On a therapy chair, a removable arm plugs into a socket on the lift. The socket is a folded steel channel, and this part closes its open side.

- Channel: 3 mm thick, 46.8 mm high outside and 40.8 mm inside, 146 mm long. The part sits on the edges of its two flanges and never comes off.
- The arm inside is 40 mm high and 20 mm thick, and twists with 120 N m about its length. This presses about 3 kN against the part along one flange.
- An M10 knob passes through the part's centre. Its nut, a DIN 929 weld nut with a 12.5 mm centring collar, is welded to the outer face, and tightening it pushes the part outward with about 2.5 kN.
- Indoors, wiped down daily with the chair.
- One per chair, 200 a year.

An open channel would spread under 120 N m, so this plate turns it into a closed box. It is a flat S235 blank, laser-cut, with one 12.7 mm hole for the knob's stud and the nut's collar. An 11 mm hole would pass the stud but be 1.5 mm too small for the collar, so the nut couldn't sit flat for welding.

The width is 43.8 mm. That puts each edge in the middle of a 3 mm flange, with 1.5 mm of flange left outside it as a ledge for the weld. The length is 140 mm, which leaves 3 mm of channel free at each end.

Thickness follows from the knob. I take 60 mm of the length, less the hole, as a beam across the 41 mm opening. Then 2.5 kN in the middle gives 25.6 N m, or 203 MPa at 4 mm, under the yield of 235 MPa. At 3 mm it would be about 360 MPa, above yield. The twist load lands close to a weld and bends the plate little.

The model, in CadQuery:

```python
"""Channel lid."""

import cadquery as cq

ARM_H = 40
CHANNEL_T = 3
CHANNEL_PLAY = 0.8
CHANNEL_L = 146
CHANNEL_LID_T = 4


def channel_lid():
    """Closes the channel into a socket, which takes the arm's twist of 120 N m."""
    return (
        cq.Workplane("XY")
        .rect(ARM_H + CHANNEL_PLAY + CHANNEL_T, CHANNEL_L - 6)
        .extrude(CHANNEL_LID_T)
        .edges("|Z")
        .fillet(2)
        .faces(">Z")
        .workplane()
        .hole(2 * 6.35)  # takes the weld nut's 12.5 collar
    )


result = channel_lid()
```
